Job: carry four crank levers and guide the hollow rod that swings two of them, in a four-jaw air gripper. Datum: centre of the front face, z rearward.

- Rod: 31.97 mm, slides 2.35 mm on the axis in two bushes, 34.97 mm outside and 7 mm long, starting at z = 10.5 and 41.5. Seal cord 2.5 mm.
- Levers: 6.4 mm thick, fitted from outside. Two turn on 6 mm pins at y = ±29, z = 22; two on 5 mm pins at x = ±22, z = 5. All pins are 32 mm long.
- Front plate: M5 screws at (±19, ±19), 4 mm dowels at (13, −30) and (−13, 30).
- Rear cylinder: joint face at z = 36, 51 mm entry; its piston stops against this part at z = 49. M5 screws at (±22, ±22), dowel at (30, −10).

One lever can load its pin with 1300 N (6 mm) or 750 N (5 mm). Chamber pressure is up to 7 bar. Make 300 a year.

Most features share one axis, so I turn this from 6061 bar, 77 mm across, with a 13 mm spigot that enters the cylinder and forms the piston's stop. It is hard anodised.

The levers need slots open to the outside. One slot, 6.5 mm wide and 29.5 mm deep, crosses the part for the rear pair; another, 13 mm deep, serves the front pair. The deep one still leaves 6.5 mm to the joint face, and the rod seal sits behind that, so the slots stay outside the pressure.

The slots cut through the front bush's seat. A press fit there would go out of round, so both seats are 35 mm, 0.03 mm over the bushes, which are bonded in.

The pin bores are reamed from spot faces and narrow at the far end, which stops the pin and leaves a knock-out hole. At 1300 N a 6 mm pin bears on 25.5 mm of aluminium with about 8.5 MPa. Set screws from the front lock the rear pins. The plate's screws cross the front pins' bores just past the pins' ends and keep them in.

CAD program (CadQuery, mm):

```python
"""Lever housing."""

import math
import cadquery as cq

PLATE_T = 18
HOUSING_D, HOUSING_L = 77, 36
EDGE, LEAD = 0.3, 0.5  # broken edges, lead-in chamfers
Z_HOUSING = PLATE_T
PLATE_SQUARE = 38
STATIONS = {"A": (270, 90), "B": (0, 180)}
PIVOT_R = {"A": 29, "B": 22}
PIVOT_Z = {"A": 40, "B": 23}
PIN_D = {"A": 6, "B": 5}
KNOCK_OUT_D = {"A": 5.6, "B": 4.6}  # the far end of each pin's bore
SPOT_D = {"A": 9, "B": 7.5}
SPOT_AT = {"A": 19, "B": 16}  # the spot face's floor, from the middle of the slot
PIN_L = 32
PIN_SEAT = PIN_L / 2 + 0.2  # where the bore narrows, from the middle of the slot
SLOT_W, SLOT_DEPTH, MOUTH_W, MOUTH_DEPTH = 6.5, 29.5, 8, 13
ROD = 32
ENTRY_D = 51  # the bore's wider entry takes the spigot, and lets the piston seal pass the front duct untouched
FREE = 0.4
SPIGOT_PLAY = 0.08  # the entry's anodising takes 0.025 of it
SPIGOT_L = 13
CAVITY_D = 36
HOUSING_END = HOUSING_L + SPIGOT_L
BUSH_D = 35  # of the seats
BUSH_L = 7
BUSH_SINK = 0.5  # below a piston's stop
BUSH_A_Z = (10.5, HOUSING_END - BUSH_SINK - BUSH_L)  # in the lever housing
SLIDING = (2.5, 2.2, 3.3)
STATIC = (2, 1.6, 2.7)
SPIGOT_SEAL_Z = 3.2
ROD_SEAL_Z = HOUSING_L + 2
PITCH = {4: 0.7, 5: 0.8, 6: 1}
CLEARANCE = {4: 4.5, 5: 5.5, 6: 6.6}
SCREW = 5
PLATE_SCREW_FREE = 9.5
PLATE_SCREW_DEPTH = 19
BODY_SQUARE = 44
BODY_SCREW_DEPTH = 9
SET_SCREW = 4
SET_SCREW_Y = -10
SET_SCREW_FREE = 10
DOWEL_L = 16
DOWEL_TIGHT = 3.98
DOWEL_OUT = 10  # pilots the guide plate before the levers' tips reach the jaws
TIGHT_DEPTH = DOWEL_L - DOWEL_OUT + 1
PLATE_DOWELS = [(13, -30), (-13, 30)]
HOUSING_DOWEL = (30, -10)
POINT = 140  # the drills' point angle
UP = (True, True, False)


def square(side):
    return [(x * side / 2, y * side / 2) for x, y in ((1, 1), (-1, 1), (-1, -1), (1, -1))]


def polar(r, angle, y=0):
    """The point r along a station's direction and y across it."""
    c, s = math.cos(math.radians(angle)), math.sin(math.radians(angle))
    return r * c - y * s, r * s + y * c


def drilled(thread, depth):
    """How deep the tap drill goes for a blind thread."""
    return depth + 3 * PITCH[thread]


def chamfered(corners):
    """A half section's points. A corner is (r, z) or (r, z, chamfer)."""
    points = []
    for i, (r, z, *size) in enumerate(corners):
        if not size:
            points.append((r, z))
            continue
        for r1, z1, *_ in (corners[i - 1], corners[(i + 1) % len(corners)]):
            points.append((r + math.copysign(size[0], r1 - r), z) if abs(z1 - z) < 1e-6 else (r, z + math.copysign(size[0], z1 - z)))
    return points


def turned(corners):
    """A half section revolved about the z axis."""
    return cq.Workplane("XZ").polyline(chamfered(corners)).close().revolve(360, (0, 0, 0), (0, 1, 0))


def ring_groove(d0, d1, z, width):
    """A groove between two diameters, centred on z."""
    return turned([(d0 / 2, z - width / 2), (d1 / 2, z - width / 2), (d1 / 2, z + width / 2), (d0 / 2, z + width / 2)])


def piston_groove(bore, z, ring):
    return ring_groove(bore - 2 * ring[1], bore, z, ring[2])


def rod_groove(rod, z, ring):
    return ring_groove(rod, rod + 2 * ring[1], z, ring[2])


def blind_hole(d, depth, mouth=EDGE):
    """A drilled hole from z = 0 down, with its countersink and the drill's point."""
    tip = d / 2 / math.tan(math.radians(POINT / 2))
    return turned([(0, 0), (d / 2 + mouth, 0), (d / 2, -mouth), (d / 2, -depth), (0, -depth - tip)])


def tapped_hole(thread, depth, mouth=EDGE, free=0):
    """A blind thread from z = 0 down, after a free length at clearance size."""
    r, core, end = thread / 2, (thread - PITCH[thread]) / 2, drilled(thread, depth)
    slope = 1 / math.tan(math.radians(POINT / 2))
    wide = CLEARANCE[thread] / 2 if free else r
    entry = [(wide, -free), (r, -free - (wide - r) * slope)] if free else []
    return turned([(0, 0), (wide + mouth, 0), (wide, -mouth), *entry, (r, -depth), (core, -depth), (core, -end), (0, -end - core * slope)])


def front(hole):
    """A hole in the face that looks toward the jaws."""
    return hole.rotate((0, 0, 0), (1, 0, 0), 180)


def back(hole):
    """A hole in the face that looks toward the wrist."""
    return hole.translate((0, 0, HOUSING_L))


SPIGOT_R = (ENTRY_D - SPIGOT_PLAY) / 2
SEAT_R = BUSH_D / 2
FREE_R = (ROD + FREE) / 2
HOUSING_OUT = [(HOUSING_D / 2, 0, EDGE), (HOUSING_D / 2, HOUSING_L, EDGE), (SPIGOT_R, HOUSING_L), (SPIGOT_R, HOUSING_END, LEAD)]
HOUSING_IN = [(SEAT_R, HOUSING_END, EDGE), (SEAT_R, BUSH_A_Z[1]), (FREE_R, BUSH_A_Z[1], EDGE), (FREE_R, BUSH_A_Z[0] + BUSH_L),
              (SEAT_R, BUSH_A_Z[0] + BUSH_L), (SEAT_R, BUSH_A_Z[0]), (CAVITY_D / 2, BUSH_A_Z[0] - 1), (CAVITY_D / 2, 0, LEAD)]


def pivot_place(pair, angle, z=0):
    """At a pivot: x outward, y toward the wrist, z along the pin toward its spot face."""
    return cq.Location((0, 0, 0), (0, 0, 1), angle) * cq.Location((PIVOT_R[pair], 0, PIVOT_Z[pair] - z), (1, 0, 0), 90)


SET_SCREWS = [polar(PIVOT_R["A"], angle, SET_SCREW_Y) for angle in STATIONS["A"]]

housing = (
    turned(HOUSING_OUT + HOUSING_IN)
    .cut(piston_groove(ENTRY_D, HOUSING_L + SPIGOT_SEAL_Z, STATIC))
    .cut(rod_groove(ROD, ROD_SEAL_Z, SLIDING))
    .cut(cq.Workplane().box(SLOT_W, HOUSING_D, SLOT_DEPTH, centered=UP))
    .cut(cq.Workplane().box(MOUTH_W, HOUSING_D, MOUTH_DEPTH, centered=UP))
    .cut(cq.Workplane().box(HOUSING_D, SLOT_W, MOUTH_DEPTH, centered=UP))
)

for pair, angles in STATIONS.items():
    knock_out = cq.Workplane().circle(KNOCK_OUT_D[pair] / 2).extrude(HOUSING_D / 2, both=True)
    pin_bore = blind_hole(PIN_D[pair], SPOT_AT[pair] + PIN_SEAT).translate((0, 0, SPOT_AT[pair]))
    spot_face = cq.Workplane(origin=(0, 0, SPOT_AT[pair])).circle(SPOT_D[pair] / 2).extrude(HOUSING_D / 2)
    for angle in angles:
        place = pivot_place(pair, angle, Z_HOUSING)
        for tool in (knock_out, pin_bore, spot_face):
            housing = housing.cut(cq.Workplane(obj=tool.val().moved(place)))

plate_screw = front(tapped_hole(SCREW, PLATE_SCREW_DEPTH, free=PLATE_SCREW_FREE))
for x, y in square(PLATE_SQUARE):
    housing = housing.cut(plate_screw.translate((x, y, 0)))

set_screw = cq.Workplane().circle(SET_SCREW / 2).extrude(PIVOT_Z["A"] - Z_HOUSING)
set_screw_entry = front(blind_hole(CLEARANCE[SET_SCREW], SET_SCREW_FREE))
for x, y in SET_SCREWS:
    housing = housing.cut(set_screw.translate((x, y, 0))).cut(set_screw_entry.translate((x, y, 0)))

body_screw = back(tapped_hole(SCREW, BODY_SCREW_DEPTH))
for x, y in square(BODY_SQUARE):
    housing = housing.cut(body_screw.translate((x, y, 0)))

dowel_hole = blind_hole(DOWEL_TIGHT, TIGHT_DEPTH)
for x, y in PLATE_DOWELS:
    housing = housing.cut(front(dowel_hole).translate((x, y, 0)))
housing = housing.cut(back(dowel_hole).translate((*HOUSING_DOWEL, 0)))

result = housing
```
